- Top support for the three pivots of a folding drone rotor, so that their bolts are held above and below the blades.
- Datum: rotor axis, on the plane where the three pivot journals end.
- Pivots: M5 bolts on a 41 mm radius, 120 degrees apart. Journals are 8 mm across, and friction washers of 20 mm press up round them.
- Below lie three M4 cap screws (3 mm hexagon key) on a 14.5 mm radius, midway between the pivots. In the centre is an M5 screw on a 15 mm washer. A mechanic must reach all four with the blades in place.
- Each blade pulls outward with 2.3 kN at full speed; the hub below takes half.
- Exposed to spray. Yearly need: 2,400.

The three pulls balance inside the plate, so it works flat, in tension, and a laser-cut star of 3 mm 6061-T6 does the job without bends or machining.

Each bolt bears with 1.15 kN on 5 x 3 mm, or 77 MPa. The holes are 5.2 mm, close on the bolts: with a loose fit the hub alone would take the pull at first. Lugs 24 mm wide cover the friction washers, and 20 mm radii blend them into the middle.

Three 4.5 mm holes let the hexagon key through to the hub's screws but not their heads, and the 18 mm centre hole passes the washer as well as its screw. So the rotor comes off whole. Tumbling takes off the burrs, and anodising resists the spray.

The part in CadQuery (millimetres):

```python
"""Hub plate."""

import math
import cadquery as cq

BLADES, PIVOT_R, LUG_R = 3, 41, 12
HUB_CENTRE_R = 21
HUB_BLEND = 20
HUB_SCREW_R = 14.5
TOP_PLATE_T, TOP_PLATE_HOLE, PIVOT_HOLE = 3, 18, 5.2  # close on the bolts, since the plate shares the blades' pull
HEX_KEY_HOLE = 4.5  # over the hub's screws, so that the rotor comes off whole


def polar(r, degrees):
    return r * math.cos(math.radians(degrees)), r * math.sin(math.radians(degrees))


HUB_SCREWS = [polar(HUB_SCREW_R, 360 / BLADES * (i + 0.5)) for i in range(BLADES)]
HUB_PIVOTS = [polar(PIVOT_R, 360 / BLADES * i) for i in range(BLADES)]


def star(thickness):
    """Outline of hub and top plate."""
    body = cq.Workplane("XY").circle(HUB_CENTRE_R).extrude(thickness)
    lug = cq.Workplane("XY").center(PIVOT_R / 2, 0).slot2D(PIVOT_R + 2 * LUG_R, 2 * LUG_R).extrude(thickness)
    for i in range(BLADES):
        body = body.union(lug.rotate((0, 0, 0), (0, 0, 1), 360 / BLADES * i))
    return (
        body.edges("|Z")
        .filter(lambda e: abs(math.hypot(e.Center().x, e.Center().y) - HUB_CENTRE_R) < 0.01)
        .fillet(HUB_BLEND)
    )


plate = (
    star(TOP_PLATE_T)
    .faces(">Z")
    .workplane(origin=(0, 0, 0))
    .pushPoints(HUB_PIVOTS)
    .hole(PIVOT_HOLE)
    .pushPoints(HUB_SCREWS)
    .hole(HEX_KEY_HOLE)
    .pushPoints([(0, 0)])
    .hole(TOP_PLATE_HOLE)
)

result = plate
```
